- Links the rod of a vacuum actuator to the lever that sets a turbocharger's boost.
- Datum: the axis of the lever's pin, and the rod's centreline, square to it.
- Pin: 5 mm, with 3.3 mm of free length between a 7 mm collar and a clip.
- Rod: M6, its tip nominally 54 mm from the pin. Its length must be adjustable at assembly and then be locked by a nut.
- Motion: 14 mm of stroke, while the pin swings about 1 mm sideways.
- Obstacle: a fixed lug and nut come to 2.6 mm below the centreline. With the rod fully out they lie 26 to 39 mm from the pin; drawn in, 12 to 25 mm.
- Load: 200 N of pull.
- Under the bonnet, near hot iron; 20,000 a year.

The part has to be flat at the pin and over the lug, yet thick enough for a thread at the other end. Metal injection moulding gives both in one piece of 42CrMo4 steel, with the thread's hole cored. It is then tapped and blackened.

The eye and shank are 3 mm thick. They fit the pin's 3.3 mm with some play, and pass 1.1 mm above the lug. The 10 mm barrel would hit it, so it starts 46 mm from the pin, beyond the lug at every point of the stroke. It ends 62 mm from the pin.

The M6 thread is 10 mm deep and the rod enters 8 mm, which leaves length for adjustment. The 17 mm eye has a 5.1 mm hole, so it turns freely on the pin. At 200 N the 8 mm wide shank, with its rounded edges, carries 200 / 23 = 9 MPa.

The model, in CadQuery:

```python
"""Rod end."""

import math

import cadquery as cq

PITCH = {5: 0.8, 6: 1, 8: 1.25, 10: 1}  # by thread diameter; the M10 is a fine thread
SLIP = 0.1
PIN_D = 5
EYE_D = 17
EYE_T = 3
SHANK_W = 8
ROD_END_L = 62
BARREL_D = 10
BARREL_L = 16
ROD_END_TAP = (6, 10)  # thread diameter, depth


def turned(corners):
    """An outline of (radius, y) revolved about y."""
    return cq.Workplane("XY").polyline(corners).close().revolve(360, (0, 0, 0), (0, 1, 0))


def tapped(y, d, depth):
    """The room of a tapped hole: the thread, two more pitches of the tap drill, and its point."""
    r, deep = (d - PITCH[d]) / 2, depth + 2 * PITCH[d]
    return turned([
        (0, y + 1), (d / 2, y + 1), (d / 2, y - depth),
        (r, y - depth), (r, y - deep), (0, y - deep - 0.6 * r),
    ])


drilled_out = True

# the eye runs into the shank through arcs of radius EYE_D
neck_x = SHANK_W / 2 + EYE_D
neck_y = math.sqrt((EYE_D / 2 + EYE_D) ** 2 - neck_x**2)
eye_x, eye_y = neck_x / 3, neck_y / 3  # where the arcs touch the eye
shank_end = ROD_END_L - BARREL_L / 2

eye = (
    cq.Workplane("XY")
    .moveTo(eye_x, eye_y)
    .threePointArc((0, -EYE_D / 2), (-eye_x, eye_y))
    .tangentArcPoint((-SHANK_W / 2, neck_y), relative=False)
    .lineTo(-SHANK_W / 2, shank_end)
    .lineTo(SHANK_W / 2, shank_end)
    .lineTo(SHANK_W / 2, neck_y)
    .tangentArcPoint((eye_x, eye_y), relative=False)
    .close()
    .extrude(EYE_T / 2, both=True)
    .faces("|Z").edges().fillet(1)
    .faces(">Z").workplane(origin=(0, 0, 0)).hole(PIN_D + SLIP)
)

barrel_y = ROD_END_L - BARREL_L
barrel = (
    turned([(0, barrel_y - 0.5), (BARREL_D / 2, barrel_y), (BARREL_D / 2, ROD_END_L), (0, ROD_END_L)])
    .edges("%CIRCLE").edges("<Y").fillet(2)
)

result = eye.union(barrel)
if drilled_out:
    result = result.cut(tapped(ROD_END_L, *ROD_END_TAP))
```
